Design the folding rear arm of a drone. It carries two motors, one above and one below its tip.

Datum: pivot axis, x toward the rotors, z up.

- The root swings between plates 21 mm apart, with a 0.5 mm washer on each side. A lock pin crosses it at x = -80; at most 11 mm may stand out behind that. A round 6 mm post of the frame stops the open arm, against one side at x = -80.5.
- Pivot and pin run in stepped bushes, put in from below: 9 mm in diameter, then 8 mm from the underside of the upper wall.
- Rotor axis at x = 220. The motors' leads rise from x = 197 outward, so the arm ends there.
- Motor mounts clamp the top and bottom faces, 20 mm apart, with screws into inserts at x = 181 and 192. Inserts: 5 mm body, 6 x 0.8 mm flange below.
- Two 5.4 mm cable bundles enter near the pivot. Two mated connectors, 20 x 5.2 x 11.4 mm, go in near x = 125.
- Lift: 32.5 N at the rotor axis. Arm, motors and propellers weigh about 0.34 kg, most of it at the tip. Hover excites it at about 50 Hz.
- 240 a year.

Stiffness governs, because the arm must not ring at hover speed. A 20 mm square tube of 6061-T6 fills the height between the washers and gives the mounts flat faces. With a 1.5 mm wall and 2 mm corner radii its slotted section has 2,910 mm⁴, so the tip stiffness is 3 x 69,000 x 2,910 / 220³ = 57 N/mm. With the whole 0.34 kg taken at the tip and a rigidly held root, that is about 65 Hz.

But the root is held only at the pivot and the pin. For each newton at the tip, the arm outside the pivot gives 0.0177 mm. With a 50 mm slot in the root, the root's bending would add 220² x 80 / (3 x 69,000 x 2,910) = 0.0064 mm, and the four corners beside the slot, 17 mm⁴ each over 39 mm, would add (220 / 80)² x 39³ / (4 x 12 x 69,000 x 17) = 0.0080 mm. That would make 31 N/mm and about 48 Hz, and the arm would ring at hover speed. So the root has no slot. Closed, it has 6,070 mm⁴ and adds only 0.0031 mm, which gives 48 N/mm and about 60 Hz, a fifth above hover speed. The plates' own give is not in this sum, so tap the first arm in its frame and measure its note before it flies.

Slots 11 mm wide in all four faces save weight and let the cables in. All three are 34 mm long, and the one at x = 125 passes the 20 mm connectors. A fourth, in the root, would save only about 8 g, and between pivot and pin the tube carries up to 32.5 x 220 / 80 = 89 N of shear, which would bend the four corners beside it.

Sawn stock needs only slotting and drilling. The bush holes are 9 mm below and 8 mm above, so a bush stops under the upper wall. The tube runs 8 mm past the pin. Its sides are whole at the pin, because the frame's post stops one of them there.

The part in build123d (millimetres):

```python
"""Rear arm."""

from build123d import *

REACH = 220  # pivot to rotor
REAR_ROOT = 80
ARM = 20
ARM_WALL = 1.5
ARM_TAIL, ARM_TIP = 8, REACH - 23
SLOTS, SLOT_L, SLOT_W = (35, 80, 125), 34, 11  # the same in all four faces; the root stays closed, for stiffness
TIP_SCREWS = (-39, -28)  # from the rotor
BUSH_HOLES = (9, 8)
TIP_HOLES = (6, 5)
TIP_FLANGE = 0.8
FLIP = Rot(180, 0, 0)

root = REAR_ROOT

with BuildPart() as tube:
    with BuildSketch(Plane.YZ.offset(-root - ARM_TAIL)):
        RectangleRounded(ARM, ARM, ARM_WALL + 0.5)
        RectangleRounded(ARM - 2 * ARM_WALL, ARM - 2 * ARM_WALL, 0.5, mode=Mode.SUBTRACT)
    extrude(amount=root + ARM_TAIL + ARM_TIP)
    for plane in (Plane.XY, Plane.XZ):
        with BuildSketch(plane):
            with Locations(*[(x, 0) for x in SLOTS]):
                SlotOverall(SLOT_L, SLOT_W)
        extrude(amount=ARM, both=True, mode=Mode.SUBTRACT)
    for spots, (large, small), depth in (((0, -root), BUSH_HOLES, ARM / 2), ([REACH + x for x in TIP_SCREWS], TIP_HOLES, TIP_FLANGE)):
        with Locations(*[Pos(x, 0, -ARM / 2) * FLIP for x in spots]):
            CounterBoreHole(small / 2, large / 2, depth)

result = tube.part
```
